Please design the gear that lets a small servo lift a patient's thumb. It drives a toothed arc 7 mm thick, module 1.25, 20° pressure angle, cut as part of a 66-tooth wheel. A turn of 135° at the servo must lift the thumb by 45°. Mesh backlash should be 0.3 mm in all, half of it from this gear.

The gear mounts on a round aluminium horn, 20 mm in diameter and 3 mm thick, with four M3 threads on a 7 mm radius. With the thumb at rest, one of the arc's teeth points at the horn's centre, 114° anticlockwise from one of these threads as seen from the cover. The horn's centre screw has a head 5.6 mm across and 2.4 mm high, which must stay accessible. Measured from the horn's face, the arc lies between -1 and 6 mm, and the casing's cover starts at 6.3 mm. Round the gear, the casing leaves a radius of 15.6 mm.

The servo gives 0.23 N m before the overload trip acts, and 1 N m at stall. The mesh is greased and enclosed. We build 20 a year.

A ratio of 3:1 against 66 teeth makes this a 22-tooth gear, 27.5 mm in pitch diameter and 30 mm over the tips, which clears the casing by 0.6 mm. At 20 a year I print it in PA12 powder, with the tooth form complete and nothing to cut.

The face is 6 mm wide, centred on the 7 mm arc. At stall the tooth force is 1 / 0.01375 = 73 N, and the root bears about 73 / (6 × 1.25 × 0.33) = 29 MPa. At the trip it is 7 MPa. Nylon of this kind holds 42 MPa or more.

Screws alone would not centre the gear, so a collar 1 mm deep fits over the horn's rim with 0.1 mm of play all round. Two M3 screws clamp a 3 mm web to the horn. Their heads sink into a 20.2 mm pocket on the outer side and stay clear of the cover. A 7 mm hole in the middle passes the horn screw's head.

The part in build123d (millimetres):

```python
"""Thumb pinion. z = 0 on the horn, whose rim pilots it."""

from math import acos, cos, degrees, pi, radians, sin, tan
from build123d import *

M3_HOLE = 3.4
DISC_SCREW_R = 10
HORN_SCREW_ACCESS = 7
MODULE, PRESSURE_ANGLE, BACKLASH, ARC_TEETH, PINION_TEETH = 1.25, 20, 0.3, 66, 22  # teeth of the whole circle
MESH_ANGLE = 66  # the arc's centre lies this far clockwise from -x, with the thumb at rest
LEVER_T = 7
PINION_W, PINION_WEB, PINION_PILOT, PINION_HORN_D, PINION_SCREW_R = 6, 3, 1, 20, 7
CASE_SIDE = 1.6
PILOT_PLAY = 0.2
ON_BASE = (Align.CENTER, Align.CENTER, Align.MIN)
HANGING = (Align.CENTER, Align.CENTER, Align.MAX)
DISC_HOLES, PINION_HOLES = ([tuple(at.position)[:2] for at in PolarLocations(r, 4)] for r in (DISC_SCREW_R, PINION_SCREW_R))


def polar(point, length, angle):
    return point[0] + length * cos(radians(angle)), point[1] + length * sin(radians(angle))


def gear_radii(teeth):
    """Root, pitch and tip."""
    return [MODULE * (teeth / 2 + height) for height in (-1.25, 0, 1)]


(ARC_ROOT, ARC_PITCH, ARC_TIP), (PINION_ROOT, PINION_PITCH, PINION_TIP) = gear_radii(ARC_TEETH), gear_radii(PINION_TEETH)


def tooth(teeth):
    """An involute tooth along x, sunk a little into its rim."""
    root, pitch, tip = gear_radii(teeth)
    base = pitch * cos(radians(PRESSURE_ANGLE))

    def involute(r):
        return tan(acos(base / r)) - acos(base / r)

    low, half = max(base, root), (pi * MODULE - BACKLASH) / (4 * pitch) + involute(pitch)
    flank = [polar((0, 0), r, degrees(half - involute(r))) for r in (low + (tip - low) * k / 5 for k in range(6))]
    with BuildSketch() as profile:
        with BuildLine():
            Spline(*flank)
            Polyline(flank[0], (root - MODULE / 2, flank[0][1]), (root - MODULE / 2, 0))
            Line(flank[-1], (flank[-1][0], 0))
            mirror(about=Plane.XZ)
        make_face()
    return profile.sketch


back, one_tooth = (LEVER_T - PINION_W) / 2 - PINION_PILOT, tooth(PINION_TEETH)
with BuildPart() as pinion:
    with BuildSketch(Plane.XY.offset(back)):
        Circle(PINION_ROOT)
        with PolarLocations(0, PINION_TEETH, 180 - MESH_ANGLE + 180 / PINION_TEETH):
            add(one_tooth)
    extrude(amount=PINION_W)
    Cylinder(PINION_HORN_D / 2 + CASE_SIDE, PINION_PILOT, align=HANGING)
    Cylinder((PINION_HORN_D + PILOT_PLAY) / 2, PINION_PILOT, align=HANGING, mode=Mode.SUBTRACT)
    with Locations((0, 0, PINION_WEB)):
        Cylinder((PINION_HORN_D + PILOT_PLAY) / 2, PINION_W, align=ON_BASE, mode=Mode.SUBTRACT)
    Hole(HORN_SCREW_ACCESS / 2)
    with Locations(*PINION_HOLES[::2]):
        Hole(M3_HOLE / 2)

result = pinion.part
```
